Design the piece that closes the top of a latch hinge on a pool cleaner's cover and keeps the latch from lifting out. Take the middle of the hinge axis as datum.

- The latch's 4.4 mm stubs lie in open-topped saddles 5 mm wide, 38 to 42.4 mm to each side.
- A shelf lies 8 mm above the axis, in a recess 90 mm wide that runs from 5 mm outward to 24 mm inward.
- The latch's pocket cuts into the shelf: 76 mm wide, to 8 mm inward. The latch is 74 mm wide and opens outward and up by 155°. Its knuckle sweeps a radius of 6.4 mm about the axis; once open, the latch stands up past the shelf, as far as 6 mm inward.
- Two sockets go through the shelf, 3.4 mm from side to side and 8.2 mm inward, centred 17 mm inward. Their outer walls are 28.1 mm to each side and end 12 mm below the shelf.
- Someone may lift cover and pump by the open latches: 20 N upward on the stubs.
- No tools on the line; sun and pool water.
- 60,000 a year.

The stubs need holding down at two places outside the pocket, while the sockets lie well behind them. So the cap is a U-shaped plate, 3.4 mm thick, with an arm round each side of the pocket. The open latch stands between the arms, 0.8 mm clear at each side and 0.5 mm at the back. Under each arm a foot ends 0.3 mm above the stub, which leaves the hinge free.

Lifting by the latches tips the cap about its back edge: 20 × 23.6 / 6.6 = 72 N on the two prongs. Each barb bears on 0.5 × 8 mm, so the pressure is 36 / 4 = 9 MPa. The barbs' shoulders are square and do not cam out. They can be pressed free from below.

Each prong is 2 mm thick and bends 0.5 mm over 12 mm as it goes in, a strain of 1.0 %. ASA takes that once or twice and stands the sun. The piece is injection moulded, with a slide for each barb. A strip along the back stands 7 mm above the shelf.

The part in CadQuery (millimetres):

```python
"""Hinge cap. x runs along the hinge, y inward and z up; the hinge axis lies at y = 19, z = 100."""

from math import radians, tan
import cadquery as cq

DRAFT = 1.5
RIB_DRAFT = 0.6
POCKET_HALF, POCKET_DEEP = 38, 27
HINGE_Y = 19
HINGE_Z = 100
LATCH_STUB_D = 5  # the width of the stub's saddle; the stub itself is 4.4
SHELF_Z, SHELF_HALF, SHELF_FROM, SHELF_TO, SHELF_STRIP_Z = 108, 45, 14, 43, 115
CLIP_X = 28
CLIP_Y = 36
CLIP_Z = 96
PRONG_T = 2
PRONG_W = 8
PRONG_BARB = 0.6


def drafted(length, width, x, y, z0, z1, draft=DRAFT):
    """A block that narrows from z0 toward z1."""
    inset = abs(z1 - z0) * tan(radians(draft))
    return (
        cq.Workplane("XY", origin=(x, y, z0))
        .rect(length, width)
        .workplane(offset=z1 - z0)
        .rect(length - 2 * inset, width - 2 * inset)
        .loft(ruled=True)
    )


def prong(root, catch):
    """A snap arm: inward from its socket's wall, height."""
    return [(0, root + 1), (0, catch - 0.1), (-PRONG_BARB, catch - 0.1), (-PRONG_BARB, catch - 0.8), (0.6, catch - 5), (PRONG_T - 0.5, catch - 5), (PRONG_T, root + 1)]


def shelf(inset=0.0):
    """The shelf's outline, moved inward by inset."""
    outer, inner = SHELF_HALF - 0.4 - inset, POCKET_HALF - 0.2 + inset
    front, pocket, back = SHELF_FROM + 1 + inset, POCKET_DEEP - 1.5 + inset, SHELF_TO - 0.4 - inset
    points = [
        (outer, back), (-outer, back), (-outer, front), (-inner, front),
        (-inner, pocket), (inner, pocket), (inner, front), (outer, front),
    ]
    return (
        cq.Sketch()
        .polygon(points + points[:1])
        .vertices("not (<Y or >Y)").fillet(1 + inset).reset()
        .vertices(">Y").fillet(2 - inset).reset()
        .vertices("<Y").fillet(1 - inset).reset()
    )


def strip(inset=0.0):
    """The strip's outline, moved inward by inset."""
    return (
        cq.Sketch()
        .rect(2 * (POCKET_HALF - inset), 3 - 2 * inset)
        .vertices().fillet(max(1 - inset, 0.3)).reset()
    )


shelf_h = 3.4
cap = (
    cq.Workplane("XY", origin=(0, 0, SHELF_Z))
    .placeSketch(shelf(), shelf(shelf_h * tan(radians(DRAFT))).moved(cq.Location((0, 0, shelf_h))))
    .loft(ruled=True)
)

strip_h = SHELF_STRIP_Z - SHELF_Z - 3
cap = cap.union(
    cq.Workplane("XY", origin=(0, SHELF_TO - 2.1, SHELF_Z + 3))
    .placeSketch(strip(), strip(strip_h * tan(radians(10))).moved(cq.Location((0, 0, strip_h))))
    .loft(ruled=True)
)

stub = drafted(3.6, LATCH_STUB_D - 0.4, POCKET_HALF + 2.4, HINGE_Y, SHELF_Z, HINGE_Z + LATCH_STUB_D / 2)  # holds the stub down
clip = (
    cq.Workplane("XZ", origin=(0, CLIP_Y, 0))
    .polyline([(CLIP_X - u, z) for u, z in prong(SHELF_Z, CLIP_Z)])
    .close()
    .extrude(PRONG_W / 2, both=True)
    .intersect(drafted(200, PRONG_W - 0.02, 0, CLIP_Y, SHELF_Z + 1, CLIP_Z - 6, RIB_DRAFT))
)
for feature in (stub, clip):
    cap = cap.union(feature).union(feature.mirror("YZ"))

result = cap
```
